The patient connects a therapy glove to its table-top air unit with this part, at the free end of the glove's hose.

Interfaces, on one axis:
- Unit: a plain round socket, 6 mm bore, 10 mm deep.
- Hose: polyurethane, 6 mm outside, 4 mm inside.

It must:
- pass 15 l/min of free air, at +100 and −60 kPa;
- seal in the socket without tools or turning;
- come out with a straight pull of one hand, which vents the glove in an emergency;
- stay on the hose during that pull;
- survive daily plugging and a drop from a table.

10,000 are needed a year.

A push-in seal that also lets go suggests a smooth nose with one O-ring. The nose is 5.8 mm across and 9 mm long. Its groove, 3.7 mm across and 1.9 mm wide, takes a bought 3.5 × 1.5 mm ring. In the socket the ring has (6 − 3.7) / 2 = 1.15 mm of room, a squeeze of 23%. Pressure pushes the plug out with 0.1 × 28.3 = 2.8 N; ring friction must hold that, which is to be tested.

The hose end is a barb with a 4.6 mm stem and a 4.9 mm crest in the 4 mm bore. Between them sits a grip 10 mm across and 11 mm long, made of four fins. They give fingers a hold and avoid a thick solid section.

Acetal slides well and is tough. The plug is moulded on its side, with two core pins meeting in the air way, which narrows from 2.1 mm at the ends to about 1.8 mm where they meet. Its flow under suction is to be tested.

The part in CadQuery (millimetres):

```python
"""Hose plug."""

import cadquery as cq

PIN_SLOPE = 0.011
HOSE_BORE = 4
STEM_OVER = 0.6
BARB_OVER = 0.9
TIP_UNDER = 0.3
BARB_L = 6
INLET_D = 2.1
PLUG_D, PLUG_GRIP_D, PLUG_GRIP_L, PLUG_NOSE_L = 5.8, 10, 11, 9
GROOVE_D = 3.7
GROOVE_W = 1.9
PLUG_RING_Y = PLUG_GRIP_L + PLUG_NOSE_L - 3


def turned(profile):
    """A profile of (radius, y) revolved about y."""
    return cq.Workplane("XY").polyline(profile).close().revolve(360, (0, 0, 0), (0, 1, 0))


def barb_profile(tube_bore, root):
    """The outside of a hose barb that points along +y from root."""
    r, tip = tube_bore / 2, root + BARB_L
    return [(r + STEM_OVER / 2, root), (r + STEM_OVER / 2, tip - 2.6), (r + BARB_OVER / 2, tip - 2.5), (r + STEM_OVER / 2, tip - 0.6), (r - TIP_UNDER / 2, tip)]


def barb(tube_bore, root):
    """The same as a solid, its stem reaching back to the origin."""
    return turned([(0, 0), ((tube_bore + STEM_OVER) / 2, 0), *barb_profile(tube_bore, root)[1:], (0, root + BARB_L)])


def port(diameter, start, end, slope=0.0):
    """A cored air way along y; with a slope it widens toward its end."""
    return turned([(0, start), (diameter / 2 - abs(end - start) * slope, start), (diameter / 2, end), (0, end)])


def ring_groove(at):
    return [(PLUG_D / 2, at - GROOVE_W / 2), (GROOVE_D / 2, at - GROOVE_W / 2), (GROOVE_D / 2, at + GROOVE_W / 2), (PLUG_D / 2, at + GROOVE_W / 2)]


r, end, pitch = PLUG_D / 2, PLUG_GRIP_L + PLUG_NOSE_L, (PLUG_GRIP_L - 2) / 3
fins = [p for k in range(4) for p in ((r + 0.3, k * pitch), (PLUG_GRIP_D / 2, k * pitch + 0.1), (PLUG_GRIP_D / 2, k * pitch + 1.7), (r + 0.3, k * pitch + 1.8))]
plug = (
    turned([(0, 0), *fins, (r, PLUG_GRIP_L), *ring_groove(PLUG_RING_Y), (r, end - 0.6), (r - 0.5, end), (0, end)])
    .union(barb(HOSE_BORE, 0).rotate((0, 0, 0), (0, 0, 1), 180))
    .cut(port(INLET_D, PLUG_GRIP_L / 2, -BARB_L, PIN_SLOPE))
    .cut(port(INLET_D, PLUG_GRIP_L / 2, end, PIN_SLOPE))
)

result = plug
```
